The cover closes the tail of a servomotor and comes off for work on the resolver. Datum: the joint with the rear housing, measured backwards; x sideways, y up.

The housing is a 112 mm cross with 74 mm arms. It has a 92 mm bore, M4 threads 10 mm deep at (±49.5, ±17), and a 4 mm dowel at (−30, −49) that stands out 4 mm. Behind the joint, wire loops and a spinning shaft tip fill a space 82 mm across and 32 mm deep. The cover may reach 50 mm back at most. IP65 is required, and a fitter must be able to get the cover off without prising, even after years with a stuck seal. Painted motor, warm to 90 °C; 400 a year.

I bore a room 84 mm across and 34 mm deep, which clears wires and shaft tip. The back is turned to a 180 mm radius and cut flat at 40 mm. That leaves 6 mm in the middle and about 3.5 mm at the room's edge, and stays 10 mm inside the limit.

A 7 mm spigot with an O-ring enters the housing. It has 0.15 mm of play, since nothing here needs centring. The dowel gets a 4.2 mm hole, so the outlines line up.

Four M4 x 30 screws sit on seats 22 mm from the joint, sunk in the back. Two more holes, at (±49.5, 0), are tapped M4 over 10 mm. The fitter puts two of the cover's own screws in them, they push on the housing's face, and the spigot comes out straight.

At this volume I turn it from 6061 bar, mill the cross outline and paint it.

CAD program (FreeCAD, mm):

```python
"""Rear cover."""

from math import radians, sqrt, tan

import FreeCAD as App
import Part
from FreeCAD import Vector

EDGE, SEAM = 0.5, 0.3            # lead-in on shafts and bores; broken edge of seams and of narrow shoulders
CLEARANCE = {3: 3.4, 4: 4.5, 5: 5.5, 6: 6.6, 8: 9}
DRILL_ANGLE = 140
SPIGOT_L = 7
GLAND_AT, GLAND_W, GLAND_DEPTH = 2, 2.8, 1.5
COVER_L = 40
FRAME_W, ARM_W, NOTCH_R, ARM_R = 112, 74, 8.5, 1.5     # cross-shaped outline, the same as the housing's
AXIS_Z = FRAME_W / 2
FLUTE_R, FLUTE_DEPTH = 2, 1      # the shallow lengthwise grooves
FLUTE_SEAT = FLUTE_R - FLUTE_DEPTH
FRAME_FLUTE_PITCH, FRAME_FLUTES, SHORT_FLUTES, SHORT_FLUTE_AT = 16, 4, 5, 9
REAR_ROOM = 92
COVER_SCREW_GRID = (99, 34)
COVER_SCREW_SEAT = 22
COVER_SCREW_BORE = 7.5
COVER_ROOM, COVER_DEPTH, COVER_PLAY = 84, 34, 0.15
JACK_L = 10                                         # two of the cover's screws jack it off in these M4 threads
DOWEL_HOLE = 4.2
DOWEL_HOLE_L = 5
REAR_DOWEL = (-30, -49)
DOME_R, DOME_SIDE = 180, 33.5       # the dome's radius, and the cover's length in the middle of a side
DOME_CENTRE = DOME_SIDE - sqrt(DOME_R ** 2 - AXIS_Z ** 2)

ORIGIN, Z = Vector(0, 0, 0), Vector(0, 0, 1)


def row(count, pitch):
    return [(k - (count - 1) / 2) * pitch for k in range(count)]


def grid(across, high):
    return [(sx * across / 2, sy * high / 2) for sx, sy in ((1, 1), (-1, 1), (-1, -1), (1, -1))]


def pinwheel(shape):
    return [shape.rotated(ORIGIN, Z, 90 * k) for k in range(4)]


def band(d0, d1, z0, z1):
    """A plain ring or groove."""
    outer = Part.makeCylinder(max(d0, d1) / 2, z1 - z0, Vector(0, 0, z0))
    return outer.cut(Part.makeCylinder(min(d0, d1) / 2, z1 - z0, Vector(0, 0, z0)))


def gland(pilot, face, way):
    """Its O-ring groove: mouth, root, from, to."""
    return (pilot, pilot - 2 * GLAND_DEPTH, *sorted((face + way * GLAND_AT, face + way * (GLAND_AT + GLAND_W))))


def drill_point(d):
    return d / 2 / tan(radians(DRILL_ANGLE / 2))


def drilled(d, depth, x, y):
    """The room of a blind hole, from z = 0 up."""
    return [Part.makeCylinder(d / 2, depth, Vector(x, y, 0)),
            Part.makeCone(d / 2, 0, drill_point(d), Vector(x, y, depth))]


def counterbored(d, seat, x, y):
    """The room of a screw hole through the cover, its head's seat at the given height."""
    return [Part.makeCylinder(d / 2, seat, Vector(x, y, 0)),
            Part.makeCylinder(COVER_SCREW_BORE / 2, COVER_L - seat, Vector(x, y, seat))]


def cross(width, arm, notch_r, length):
    """A square with its four corners relieved."""
    body = Part.makeBox(width, arm, length, Vector(-width / 2, -arm / 2, 0))
    body = body.fuse(Part.makeBox(arm, width, length, Vector(-arm / 2, -width / 2, 0))).removeSplitter()

    def reach(edge):
        return max(abs(edge.CenterOfMass.x), abs(edge.CenterOfMass.y))

    def upright(edge):
        return edge.BoundBox.ZLength > length - 0.01

    body = body.makeFillet(ARM_R, [e for e in body.Edges if upright(e) and reach(e) > width / 2 - 0.01])
    return body.makeFillet(notch_r, [e for e in body.Edges if upright(e) and reach(e) < arm / 2 + 0.01])


def frame(length):
    """A length of the cross-shaped outline, its edges broken at both seams."""
    body = cross(FRAME_W, ARM_W, NOTCH_R, length)
    return body.makeChamfer(SEAM, [e for e in body.Edges if e.BoundBox.ZLength < 0.01])


def motor_flutes():
    flutes = []
    for across in row(FRAME_FLUTES, FRAME_FLUTE_PITCH):
        flutes += pinwheel(Part.makeCylinder(FLUTE_R, COVER_L, Vector(FRAME_W / 2 + FLUTE_SEAT, across, 0)))
    return flutes


COVER_HOLES = grid(*COVER_SCREW_GRID)
JACK_HOLES = [(COVER_SCREW_GRID[0] / 2, 0), (-COVER_SCREW_GRID[0] / 2, 0)]
COVER_SPIGOT, COVER_GLAND = REAR_ROOM - COVER_PLAY, gland(REAR_ROOM, 0, -1)


def short_flute():
    end = Part.makeSphere(FLUTE_R, ORIGIN, Z, -90, 0, 360)
    return end.fuse(Part.makeCylinder(FLUTE_R, COVER_L))


cover = frame(COVER_L)
cover = cover.cut(motor_flutes())
dome = Part.makeSphere(DOME_R, Vector(0, 0, DOME_CENTRE)).rotated(ORIGIN, Z, 45)
cover = cover.common(dome)

short_flutes = []
for across in row(SHORT_FLUTES, FRAME_FLUTE_PITCH):
    short_flutes += pinwheel(short_flute().translated(Vector(FRAME_W / 2 + FLUTE_SEAT, across, SHORT_FLUTE_AT)))
cover = cover.cut(short_flutes)

# spigot
r = COVER_SPIGOT / 2
cover = cover.multiFuse([
    Part.makeCone(r - EDGE, r, EDGE, Vector(0, 0, -SPIGOT_L)),
    Part.makeCylinder(r, SPIGOT_L - EDGE, Vector(0, 0, EDGE - SPIGOT_L)),
]).removeSplitter()

# room inside, and the O-ring groove
r = COVER_ROOM / 2
cover = cover.cut([
    Part.makeCone(r + EDGE, r, EDGE, Vector(0, 0, -SPIGOT_L)),
    Part.makeCylinder(r, COVER_DEPTH + SPIGOT_L - EDGE, Vector(0, 0, EDGE - SPIGOT_L)),
])
cover = cover.cut(band(*COVER_GLAND))

holes = []
for x, y in COVER_HOLES:
    holes += counterbored(CLEARANCE[4], COVER_SCREW_SEAT, x, y)
for x, y in JACK_HOLES:
    holes += counterbored(4, JACK_L, x, y)
holes += drilled(DOWEL_HOLE, DOWEL_HOLE_L, *REAR_DOWEL)
cover = cover.cut(holes)

result = cover.removeSplitter()
Part.show(result)
```
